Innermost layer of a stacked track wheel, where the wheel's through screws end. Distances run inward from the face of the next disc.
- The next disc is wood, 50 mm across, and centred on the wheel's axis. This layer must turn with it.
- Three M2.5 screws come through that disc at radius 15, 120 degrees apart, and end 3 mm past its face. Their hexagon nuts, 5 over flats and 2 high, bear on that face and must not turn.
- Three round openings, 11 mm, at radius 13.5 midway between the screws, run through the whole wheel.
- A hub neck, 9 mm across, fills the middle and does not drive here.
- The hull's side is 5.5 mm away, and the wheel can float 0.5 mm toward it. Nothing may touch it.
- The inner edge of a rubber track, at radius 25, lies on the first 2.5 mm.
- 4,000 a year.

The screws end 3 mm past the face, and 5.5 mm less 0.5 mm of float is free. A 4 mm layer covers the screw ends by 1 mm and stays 1 mm off the hull when the wheel has floated in. That is a stock plywood thickness, and everything else is outline, so it is laser-cut.

The nuts sit in hexagonal holes 5.25 mm over flats, cut right through. A blind pocket would need routing, and it gains nothing, because the screws pull the nuts against the next disc and not against this one. For the same reason the screws do not hold this disc, so it is glued to its neighbour. The glue also shuts the nuts in from that side.

It is 50 mm across to carry the track's edge level with the next disc. The bore is 9.5 mm, free of the neck, with 3.2 mm of wood between it and the openings.

CAD program (CadQuery, mm):

```python
"""Drive nut disc. Z = 0 is its face toward the hull; the next disc lies on its other face, at Z = 4."""

import math

import cadquery as cq

THICK = 4
M25_HOLE = 2.9
JOINT_PLAY = 0.25  # of the nuts in their holes, over flats
NUT_AF = 5
DRIVE_D = 50
WHEEL_SCREWS = 3
DRIVE = dict(d=DRIVE_D, screw_r=15, window_r=13.5, window_d=11, eye_d=19)
AXLE_PLAY = 0.5  # of the bore round the hub's neck, on the diameter
HUB_NECK_D = 9  # stands in this disc's bore
HUB_HEXAGON_AF = 7


def spoked_disc(wheel, d, bore=0, nuts=False):
    """A disc of a wheel's stack: three windows, and between them three screw holes or hexagonal nut holes. Without a bore it would get a hexagonal hole in the middle, which this disc does not need."""
    disc = cq.Workplane("XY").circle(d / 2)
    if bore:
        disc = disc.circle(bore / 2)
    else:
        disc = disc.polygon(6, HUB_HEXAGON_AF / math.cos(math.pi / 6))
    disc = disc.polarArray(wheel["window_r"], 180 / WHEEL_SCREWS, 360, WHEEL_SCREWS).circle(wheel["window_d"] / 2)
    disc = disc.polarArray(wheel["screw_r"], 0, 360, WHEEL_SCREWS)
    if nuts:
        disc = disc.polygon(6, (NUT_AF + JOINT_PLAY) / math.cos(math.pi / 6))
    else:
        disc = disc.circle(M25_HOLE / 2)
    return disc.extrude(THICK)


result = spoked_disc(DRIVE, DRIVE_D, HUB_NECK_D + AXLE_PLAY, nuts=True)
```
